- Removable lid over the fan opening in a ceiling unit's roof. It also carries the air inlet ring, which must sit centred in the fan wheel's eye.
- Datum: the fan's axis and the roof's outer face.
- The opening is 444 mm in diameter. Six M4 nuts sit round it at radius 240 mm, with heads 9 mm wide and 1 mm high.
- A foam seal, 1.5 mm thick, lies on the roof from radius 226 to 234 mm. It should be squeezed by about a third.
- The inlet ring's flange, flat from radius 138 to 166 mm, hangs with its top 31.5 mm up. Four M4 threads in it and four permanent joints alternate at radius 157 mm.
- On fitting, the ring must be able to shift at least 0.5 mm any way.
- Pressure from inside, round the open throat: 210 Pa x 0.135 m² = 28 N.
- Air at 5 to 40 °C; 1,500 a year.

The inlet ring has to hang 31.5 mm above the roof, so the cover rises from a flat rim to a flat top in a shallow cone. The cone also makes thin sheet stiff. Spinning suits the round shape and the yearly number: 1.5 mm aluminium 5052-H32 over a mandrel, with 6 mm inner radii and no undercut.

The rim is 500 mm across. It closes on the nuts' heads, which hold it 1 mm off the roof and squeeze the 1.5 mm foam by a third, however hard the screws are tightened.

The six rim holes are 5.5 mm for M4 screws. That gives 0.75 mm of play any way to centre the ring before tightening, and the 8 mm screw heads still cover the holes. The inside pressure puts only 5 N on each screw.

The top's bore is 280 mm, so its edge stays 2 mm outside the point where the ring starts to curve in. Four 4.5 mm holes round it lie over the ring's threads, and four 3.3 mm holes take its rivets. All holes are drilled in a jig after spinning.

CAD program (OpenSCAD, mm):

```openscad
// Cover, on the fan's axis. z = 0 is the rim's underside, 1 mm above the roof's outer face.

$fn = 96;

SPUN = 1.5;  // aluminium of the cover, inlet ring and wheel
RIVET_HOLE = 3.3;
M4_HOLE = 4.5;
COVER_R = 250;
CONE_FOOT_R = 222;
CONE_TOP_R = 171;
COVER_H = 32;
COVER_SCREW_R = 240;
COVER_BORE_R = 140;
COVER_BLEND = 6;  // inner radius of both bends
COVER_HOLE = 5.5;  // play to centre the inlet ring in the wheel's eye
GUARD_SCREW_R = 157;
GUARD_TURN = 12;

SLOPE = atan2(COVER_H - SPUN, CONE_FOOT_R - CONE_TOP_R);

// Centres of the bends at the foot and at the top of the cone
FOOT_BEND = [CONE_FOOT_R + COVER_BLEND * tan(SLOPE / 2), SPUN + COVER_BLEND];
TOP_BEND = [CONE_TOP_R - (COVER_BLEND + SPUN) * tan(SLOPE / 2), COVER_H - SPUN - COVER_BLEND];

function arc(centre, r, from, to, steps = 16) =
    [for (i = [0:steps]) let (a = from + (to - from) * i / steps) centre + r * [cos(a), sin(a)]];

// Section of the spun sheet: along its upper face to the bore, back along its lower face.
module section() {
    polygon(concat(
        [[COVER_R, SPUN]],
        arc(FOOT_BEND, COVER_BLEND, -90, -90 - SLOPE),
        arc(TOP_BEND, COVER_BLEND + SPUN, 90 - SLOPE, 90),
        [[COVER_BORE_R, COVER_H], [COVER_BORE_R, COVER_H - SPUN]],
        arc(TOP_BEND, COVER_BLEND, 90, 90 - SLOPE),
        arc(FOOT_BEND, COVER_BLEND + SPUN, -90 - SLOPE, -90),
        [[COVER_R, 0]]
    ));
}

// Punches for a circle of fasteners whose heads sit at height z.
module holes(radius, count, z, d, start = 0) {
    for (i = [0:count - 1])
        rotate([0, 0, start + i * 360 / count])
            translate([radius, 0, z - 4])
                cylinder(d = d, h = 7);
}

difference() {
    rotate_extrude($fn = 360) section();
    holes(COVER_SCREW_R, 6, SPUN, COVER_HOLE);
    holes(GUARD_SCREW_R, 4, COVER_H, M4_HOLE, GUARD_TURN);
    holes(GUARD_SCREW_R, 4, COVER_H, RIVET_HOLE, GUARD_TURN + 45);
}
```
